Both ends of a press's sliding hand lever need a cap, which makes 3,000 a year. The lever is a plated steel bar of 15.875 mm diameter, weighing about 0.5 kg, with a 1 mm chamfer on its end. Two grooves, 3 mm wide and 14.3 mm in diameter, are centred 8 and 17 mm from that end. The bar slides through a 16 mm hole in a steel shaft, and the cap must stop it there, even when the bar drops with its full weight. It is pushed on by hand at final assembly, after the bar is through the hole. Users pull on it with oily hands, up to 600 N across the bar.

Something soft enough to stretch over the bar, and to cushion it when it drops against the shaft, suggests TPE. At this volume it is injection moulded.

The cap is 30 mm long and 21.5 mm across its mouth, so it can't enter the 16 mm hole. Its bore is 0.3 mm under the bar's size at the mouth and tighter further in, so it grips all along.

Two inner ridges, 2.6 mm wide, snap into the bar's grooves and hold the cap when the bar drops. They are undercuts, but each stands only about half a millimetre proud, and the soft material can stretch off the core.

The side wall is about 3 mm and the end 2.5 mm, even enough to cool together. Draft of about 0.65° runs inside and out, and the closed end is bevelled and rounded for the hand.

CAD program (FreeCAD, mm):

```python
"""Cap. Stretched over the lever, whose end lies at z = 0."""

import FreeCAD as App
import Part
from FreeCAD import Vector
from math import radians, tan

LEVER_D = 15.875
LEVER_EDGE = 1
CAP_D, CAP_L, CAP_WALL, CAP_GRIP, CAP_DRAFT = 21.5, 30, 2.5, 0.3, 0.6
RING_D, RING_W, RINGS = 14.3, 3, (8, 17)  # grooves that hold the caps, from each end of the lever

mouth, bore_r, taper = CAP_WALL - CAP_L, (LEVER_D - CAP_GRIP) / 2, CAP_L * tan(radians(CAP_DRAFT))

skirt = Part.makeCone(CAP_D / 2, CAP_D / 2 - taper, -mouth, Vector(0, 0, mouth))
top = Part.makeCone(CAP_D / 2 - taper, bore_r, CAP_WALL)
bore = Part.makeCone(bore_r, bore_r - taper, -mouth, Vector(0, 0, mouth))
cap = skirt.fuse(top).cut(bore).removeSplitter()
cap = cap.makeFillet(LEVER_EDGE, [e for e in cap.Edges if isinstance(e.Curve, Part.Circle) and e.CenterOfMass.z > mouth / 2])

ribs = []
for z in RINGS:
    width = RING_W - 0.4
    base = Vector(0, 0, -z - width / 2)
    rib = Part.makeCylinder(RING_D / 2 + CAP_WALL, width, base).cut(Part.makeCylinder(RING_D / 2, width, base))
    ribs.append(rib.makeFillet(0.3, [e for e in rib.Edges if isinstance(e.Curve, Part.Circle)]))

result = cap.multiFuse(ribs).removeSplitter()
Part.show(result)
```
